A 12 V motor turns the first stage of a planetary gearbox through this gear. The datum is the face that a thrust washer lies on, with the gearbox beyond it.
- The motor shaft is plain, 3.175 mm in diameter, and ends 3.8 mm past the datum.
- Three nylon planets of 14 teeth surround it on a radius of 8.0 mm: module 0.5, pressure angle 20 degrees, profile shift 0.25. They run in a 46-tooth ring and occupy 0.65 to 4.25 mm past the datum.
- The next part starts at 4.4 mm.
- The gear enters endways, already on the motor, through a washer hole of 10.5 mm.
- The stage should reduce by about 3.7.
- Up to 6,600 rpm, and 0.07 N m at stall.
- Grease lubrication; 4,000 a year.

For a reduction of 3.7 in a 46-tooth ring the gear needs 17 teeth: 1 + 46/17 = 3.71. The sum of 63 divides by three, so equally spaced planets fit. Standard centres would be 7.75 mm; a profile shift of 0.3 here, with the planets' 0.25, brings them to 8.0 mm. The tips measure 9.8 mm and pass the washer with 0.35 mm to spare all round.

It is turned from C45, with its bore reamed and its length parted off in one chucking. The teeth are then hobbed on that bore, so they run true at 6,600 rpm.

A key has no place in so small a gear. The bore is 0.025 mm under the shaft and is pressed on; at stall the fit must hold only 0.07 / 0.0016 = 44 N at the shaft's surface. The gear is 3.8 mm long, flush with the shaft's end and 0.6 mm short of the next part. A chamfer on the leading end helps the teeth find the planets.

The part in build123d (millimetres):

```python
"""Pinion."""

import math
from build123d import *

PRESSURE_ANGLE = 20
MODULE = 0.5
BACKLASH = 0.04
SUN_TEETH = (17, 11)
SUN_SHIFT = 0.3
SHAFT_PRESS = 0.025
TOOTH_LEAD = 0.4
TOOTH_LAND = 0.15
PINION_L = 3.8
MOTOR_SHAFT = 3.175


def polar(radius, degrees):
    return radius * math.cos(math.radians(degrees)), radius * math.sin(math.radians(degrees))


def tooth_outline(module, teeth, shift=0.0, backlash=0.0, tip=None, root=None):
    """An involute spur gear with one tooth on +x."""
    angle, pitch = math.radians(PRESSURE_ANGLE), module * teeth / 2
    base = pitch * math.cos(angle)
    tip, root = tip or pitch + module * (1 + shift), root or pitch - module * (1.25 - shift)
    thickness = module * (math.pi / 2 + 2 * shift * math.tan(angle)) - backlash

    def half(radius):
        roll = math.acos(min(1, base / radius))
        return math.degrees(thickness / (2 * pitch) + math.tan(angle) - angle - math.tan(roll) + roll)

    low = base if base > root + 0.1 else root
    flank = (low, (2 * low + tip) / 3, tip)
    step = 360 / teeth
    with BuildLine(mode=Mode.PRIVATE) as tooth:
        for way in (-1, 1):
            ThreePointArc(*[polar(r, way * half(r)) for r in flank])
            if low > root:
                Line(polar(root, way * half(low)), polar(low, way * half(low)))
        ThreePointArc(polar(tip, -half(tip)), polar(tip, 0), polar(tip, half(tip)))
        ThreePointArc(polar(root, half(low)), polar(root, step / 2), polar(root, step - half(low)))
    with BuildSketch(mode=Mode.PRIVATE) as gear:
        make_face([edge.rotate(Axis.Z, k * step) for k in range(teeth) for edge in tooth.edges()])
    return gear.sketch


def turned(*points):
    """The half section of a round piece about z, from (radius, z) points."""
    with BuildSketch(Plane.XZ, mode=Mode.PRIVATE) as section:
        Polygon(*points, align=None)
    return section.sketch


def tip_radius(teeth, shift):
    """Of a gear in the gearbox."""
    return MODULE * (teeth / 2 + 1 + shift)


def tooth_lead_in(tip, z, way, land=TOOTH_LAND):
    """The half section of the chamfer at the teeth's ends; a land is for pressed or moulded gears, and this hobbed one has none."""
    foot = z - way * TOOTH_LEAD
    return turned((tip - land - TOOTH_LEAD, z), (tip - land, foot), (tip + 1, foot), (tip + 1, z))


with BuildPart() as pinion:
    extrude(tooth_outline(MODULE, SUN_TEETH[0], SUN_SHIFT, BACKLASH), amount=PINION_L, dir=(0, 0, 1))
    revolve(tooth_lead_in(tip_radius(SUN_TEETH[0], SUN_SHIFT), PINION_L, 1, land=0), Axis.Z, mode=Mode.SUBTRACT)
    Hole((MOTOR_SHAFT - SHAFT_PRESS) / 2)

result = pinion.part
```
